A palletizing robot stands on a welded steel stand, and one side of the stand carries a coloured marking disc.

- It lies flat on the outer face of a horizontal tube, 140 mm high, between two posts.
- That face has two M6 threads, 120 mm apart on a level line, 12 mm above the tube's mid-height and 169 mm above the floor. The tube's wall is 6 mm.
- Within 110 mm of the point midway between the threads, nothing stands proud of the face.
- The disc should cover the full height of the tube and be seen across a fenced cell.
- It carries no load, but it hangs low, where feet and brooms touch it. Indoor air, cardboard dust.
- 300 a year.

The disc only has to be seen, stay flat and have no sharp edge. I cut it by laser from 3 mm mild steel S235, tumble it and paint it. No tool is needed, and a change of size costs nothing.

Its centre lies midway between the threads, 12 mm above the middle of the tube. To cover the tube's lower edge it needs a radius of 70 + 12 = 82 mm. I make it 176 across, so 6 mm hang over below, and it stays inside the 110 mm that are free.

Two 6.6 mm holes, 120 apart, take M6 screws with enough play for a tapped tube. From hole to rim there are 88 - 60 - 3.3 = 24.7 mm of metal. With 3 mm of plate and 6 of wall, a 12 mm screw uses the whole thread.

The model, in CadQuery:

```python
"""Round plate."""

import cadquery as cq

# thread size: (pitch, clear, head, key, recess)
METRIC = {3: (0.5, 3.4, 5.5, 2.5, 6.5), 4: (0.7, 4.5, 7, 3, 8), 5: (0.8, 5.5, 8.5, 4, 10), 6: (1, 6.6, 10, 5, 11), 8: (1.25, 9, 13, 6, 15),
          10: (1.5, 11, 16, 8, 18), 12: (1.75, 13.5, 18, 10, 20), 16: (2, 17.5, 24, 14, 26), 20: (2.5, 22, 30, 17, 33), 24: (3, 25, 36, 19, 40)}
CLEAR = 1
SHEET = 3
DISC_D = 176
DISC_PITCH = 120

result = (
    cq.Workplane("XY")
    .circle(DISC_D / 2)
    .pushPoints([(-DISC_PITCH / 2, 0), (DISC_PITCH / 2, 0)])
    .circle(METRIC[6][CLEAR] / 2)
    .extrude(SHEET)
)
```
